Fifteen a year, three to a gripper. They hold two plates of the gripper apart, and one of them also guides a sliding nut.

The plates face each other 53 mm apart and must end up parallel. An M4 x 70 screw passes up through the lower plate and the post, and is tightened into a thread in the upper plate. The three posts stand on a 22 mm radius round a central spindle.

An acetal nut rides on that spindle. One arm of it reaches out to a post and slides 7 mm along it, which keeps the nut from turning. The eye in that arm will be cut to suit your diameter. The spindle can put up to 0.6 N m on the nut. The place is open to soil and damp and gets no grease.

A screw runs through it and a plastic eye slides on it, so the post is a smooth, rustproof tube. Drawn 304 tube already has both surfaces. Only the ends need the lathe: faced to 53 mm and chamfered 0.2 mm outside. Facing makes the ends square and the three lengths equal, which keeps the plates parallel.

The tube is 7 mm outside with a 4.5 mm bore. That clears the M4 screw by 0.25 mm all round and leaves a 1.25 mm wall under the clamping force.

The nut's 0.6 N m acts at 22 mm, so the arm presses sideways with 27 N. On a post held at both ends that is 27 × 53 / 8 = 180 N mm, or 6 MPa. Strength is no issue. The drawn surface stays bright without grease, and acetal slides well on it. All three posts are alike, so any of them can be the guide.

CAD program (CadQuery, mm):

```python
"""Claw post."""

import cadquery as cq

THICK = 10  # upper plate; CARRIER_Z is the lower plate's underside, counted from this one's middle
POST_D = 7
POST_BORE = 4.5
CARRIER_Z = -68
CARRIER_T = 10
POST_L = -THICK / 2 - CARRIER_Z - CARRIER_T

result = (
    cq.Workplane("XY")
    .circle(POST_D / 2)
    .extrude(POST_L)
    .faces("<Z or >Z")
    .edges()
    .chamfer(0.2)
    .cut(cq.Workplane("XY").circle(POST_BORE / 2).extrude(POST_L))
)
```
